Each side of a buggy's roll cage has a long roof tube that needs a prop halfway along the cab.

Requirements for the prop:
- Foot: on the top of a sill 50 mm wide, whose edges are rounded to 4 mm, on its centreline. Take this point as the datum.
- Head: against the underside of the roof tube, 45 mm in diameter, which runs lengthwise. Its axis is 1,227.5 mm above the datum and 45 mm further inboard.
- The front face of a door post stands 25 mm behind the datum.
- Load: 31 kN along the prop, twice the weight of the loaded vehicle, if it lands on one side of its roof.
- Both joints are permanent, and the gaps must suit that.
- Six a year, used outdoors.

The door post allows a radius of less than 25 mm, and the sill is 50 mm wide. A 45 × 3 mm tube leaves 2.5 mm at the post and at each side of the sill. In S355 its 396 mm² carry 31 kN at 78 MPa. Buckling is far off: over 1,228 mm with pinned ends it would take about 120 kN.

The tube leans inward by atan(45 / 1,227.5) = 2.1°, so the foot is sawn at that angle and sits flat on the sill. It reaches 1.5 mm over the rounding at each edge, where the weld fills a gap of 0.3 mm. The head is coped to 45.1 mm, which lets it wrap the roof tube with hardly any gap to fill. Both cuts are made in straight stock, with no bending. The pillar is welded at both ends and powder coated with the cage. No torch reaches into the 2.5 mm between the foot and the door post, so the foot is welded all round before the post goes in, and the bead is ground back where it would touch the post.

The model, in build123d:

```python
"""Middle pillar."""

import math
from build123d import *

ROOF_Z = 1712
COPE_PLAY = 0.1
FRAME = (50, 50, 3, 4)
FRAME_Z = 435
SIDE = 575
CAGE_D = 45
CAGE_WALL = 3
CAGE_TOP_X = 505
SHELL_T = 2


def rod(a, b, d, mode=Mode.ADD):
    a, b = Vector(a), Vector(b)
    add(Solid.make_cylinder(d / 2, (b - a).length, Plane(a, z_dir=b - a)), mode=mode)


def round_tube(d, wall, length):
    with BuildPart() as tube:
        with BuildSketch():
            Circle(d / 2)
            Circle(d / 2 - wall, mode=Mode.SUBTRACT)
        extrude(amount=length)
    return tube.part


def mitre_ends(length, start, end):
    """Saws a tube along z through z = 0 and z = length; a mitre moves the cut up on the +x side."""
    for z, angle, keep in ((0, start, Keep.TOP), (length, end, Keep.BOTTOM)):
        split(bisect_by=Plane(Pos(0, 0, z) * Rot(0, -angle, 0)), keep=keep)


def cope_inset(d, on):
    """How far from the crossing tube's axis a coped tube is sawn off."""
    return math.ceil(math.sqrt(on ** 2 - (d - 3) ** 2) / 2)


def coped_tube(d, wall, span, on, ends=(True, True)):
    """A tube between the axes of two crossing ones of diameter on, which lie along y."""
    start, end = (cope_inset(d, on) * coped for coped in ends)
    with BuildPart() as tube:
        add(Pos(0, 0, start) * round_tube(d, wall, span - start - end))
        for z, coped in zip((0, span), ends):
            if coped:
                rod((0, -d, z), (0, d, z), on, Mode.SUBTRACT)
    return tube.part


BOX_W = FRAME[0]
FRAME_TOP_Z = FRAME_Z + BOX_W / 2
CAGE_Z = ROOF_Z - SHELL_T - CAGE_D / 2
B_PILLAR = Vector(CAGE_TOP_X - SIDE + BOX_W / 2, 0, CAGE_Z - FRAME_TOP_Z)

with BuildPart() as pillar:
    add(Pos(0, 0, -10) * coped_tube(CAGE_D, CAGE_WALL, B_PILLAR.length + 10, CAGE_D + COPE_PLAY, (False, True)))
    mitre_ends(B_PILLAR.length, math.degrees(math.atan(B_PILLAR.X / B_PILLAR.Z)), 0)

result = pillar.part
```
